Please design the fixed base of a small cooling-fan motor. It holds bearing, stator and circuit board, and leads the wires out. 400,000 a year.

Datum: fan axis, z up from the base's underside.
- Mounting: 4.5 mm bosses, tops at z 3.3, radius 23.7, at 0°, 120° and 240°; 1.8 mm screws from above. Struts under them, 6.5 mm wide, reach z 2.0 from radius 20.4 outward.
- Bearing: 6.00 mm across, z 2.2 to 8.7, upper edge chamfered 0.9 mm. Below it a 4.2 mm retainer turns with the shaft.
- Board: 26 mm across, bore 8.2, underside at z 2.
- Stator: bore 8.0, z 5 to 9. Its 1 mm locating peg comes down to z 0.2 at radius 9.45, −45°.
- Rotor: hub 29.2 mm across from z 4 up; blades from z 6.
- Up to four 0.9 mm wires go out at 180° to radius 44.5, held by a 2.5 mm cable tie.

A press-fitted bearing and thin arms ask for a stiff plastic, so it is moulded in glass-filled PBT with walls near 1 mm.

The central tube is 7.9 mm outside and 5.98 mm inside. The bearing's 0.02 mm interference strains it by only about 0.3%. A 5.2 mm mouth leaves a shoulder at z 2.2 and lets the retainer turn. After pressing, the tube's rim is heat-staked over the bearing's chamfer. The bore is moulded straight, 5.98 mm up to the top: with a rim that already leaned in to 5.0 mm, the 6.00 mm bearing could not enter and the bore could not be moulded. The tube's top is at z 8.4, and staking brings it down to 8.3; that 0.1 mm gives the 2.1 mm³ of plastic that the staking folds in.

A 9.6 mm ledge carries the board at z 2, inside a 3 mm high rim. The peg's 1.2 mm hole keeps the stator from turning.

Three arms, 5 mm wide, step up at radius 18 to ears 1.2 mm thick, hollowed underneath to clear struts and bosses. The wires run in a duct 4 mm wide and 2 mm high. It is roofed toward the blades and open below, so it moulds without a slide, and gaps in its walls let the tie through.

The part in CadQuery (millimetres):

```python
"""Motor base, as moulded. Once the sleeve is pressed in, the tube's rim is heat-staked onto the sleeve's cone, and holds the sleeve down on its shoulder."""

import math
import cadquery as cq

FIN_TOP = 24.2
SKIRT_Z = FIN_TOP
DRAFT = 1
STRUT_W = 6.5
EARS, EAR_CIRCLE = 3, 23.7
MOUNT_H = 3.8
FAN_Z = SKIRT_Z + 0.5
SHUT_OFF = 3
HUB_D = 29
ROOT_R = 0.4
SLEEVE_Z = 2.2
PLATE_T, RIM_T, RIM_H = 1, 1, 3
TUBE_D, TUBE_BORE, TUBE_MOUTH, TUBE_H, LEDGE_D = 7.9, 5.98, 5.2, 8.4, 9.6  # staking brings the tube down to 8.3
EAR_D, EAR_T, EAR_HOLE, EAR_Z, ARM_T, ARM_STEP = 5, 1.2, 2, SKIRT_Z + MOUNT_H - FAN_Z, 2, 18
DUCT_START, DUCT_END, DUCT_W, DUCT_H = 11.5, 44.5, 4, 2  # the wires' way out: roofed toward the blades, open below
BOARD_Z = 2
POLE_AT = 45
SHOE_IN = 9.6
BOBBIN_T = 0.6
BOBBIN_PLAY = 0.05
CHEEK_T = 1
LINING = BOBBIN_T + BOBBIN_PLAY
COIL_OUT = SHOE_IN - LINING
PEG_HOLE = 1.2
CHEEK_AT = COIL_OUT + CHEEK_T / 2
TIE_W = 2.5
TIE_X = -22.5


def polar(radius, angle):
    return radius * math.cos(math.radians(angle)), radius * math.sin(math.radians(angle))


def motor_hollows():
    """The room under the motor base's ears, and the lead's duct with its gap for the tie."""
    ears = (
        cq.Workplane("XY")
        .polarArray(EAR_CIRCLE, 0, 360, EARS)
        .circle(STRUT_W / 2 + 0.5)
        .extrude(EAR_Z, taper=SHUT_OFF)
    )
    duct = (
        cq.Sketch()
        .push([(-(DUCT_START + DUCT_END + 1) / 2, 0)])
        .rect(DUCT_END + 1 - DUCT_START, DUCT_W)
        .reset()
        .push([(TIE_X, 0)])
        .rect(TIE_W + 0.5, 2 * DUCT_W)
        .reset()
        .clean()
    )
    return ears.union(cq.Workplane("XY").placeSketch(duct).extrude(DUCT_H, taper=SHUT_OFF))


arms = (
    cq.Workplane("XY")
    .polarArray((EAR_CIRCLE + LEDGE_D) / 2, 0, 360, EARS)
    .slot2D(EAR_CIRCLE - LEDGE_D + EAR_D, EAR_D)
    .extrude(EAR_Z + EAR_T, taper=DRAFT)
    .cut(cq.Workplane("XY", origin=(0, 0, ARM_T)).circle(ARM_STEP).extrude(EAR_Z))
)

hub = (
    cq.Sketch()
    .circle(HUB_D / 2)
    .push([(-DUCT_END / 2, 0)])
    .rect(DUCT_END, DUCT_W + 2 * RIM_T)
    .reset()
    .clean()
)

part = (
    arms
    .union(cq.Workplane("XY").placeSketch(hub).extrude(RIM_H, taper=DRAFT))
    .cut(cq.Workplane("XY", origin=(0, 0, PLATE_T)).circle(HUB_D / 2 - RIM_T).extrude(RIM_H))
    .cut(motor_hollows())
    .cut(
        cq.Workplane("XY")
        .polarArray(EAR_CIRCLE, 0, 360, EARS)
        .circle(EAR_HOLE / 2)
        .extrude(EAR_Z + EAR_T)
    )
    .union(cq.Workplane("XY").circle(LEDGE_D / 2).extrude(BOARD_Z))
)

# the ledge's root on the floor
part = part.edges(
    cq.selectors.BoxSelector(
        (-LEDGE_D / 2 - 0.1, -LEDGE_D / 2 - 0.1, PLATE_T - 0.1),
        (LEDGE_D / 2 + 0.1, LEDGE_D / 2 + 0.1, PLATE_T + 0.1),
        boundingbox=True,
    )
).fillet(ROOT_R)

part = part.cut(
    cq.Workplane("XY").pushPoints([polar(CHEEK_AT, -POLE_AT)]).circle(PEG_HOLE / 2).extrude(BOARD_Z)
).union(cq.Workplane("XY").circle(TUBE_D / 2).extrude(TUBE_H))

bore = TUBE_BORE / 2
tube_hollow = (
    cq.Workplane("XZ")
    .polyline([
        (0, 0), (TUBE_MOUTH / 2, 0), (TUBE_MOUTH / 2, SLEEVE_Z), (bore, SLEEVE_Z), (bore, TUBE_H), (0, TUBE_H),
    ])
    .close()
    .revolve(360, (0, 0, 0), (0, 1, 0))
)

result = part.cut(tube_hollow)
```
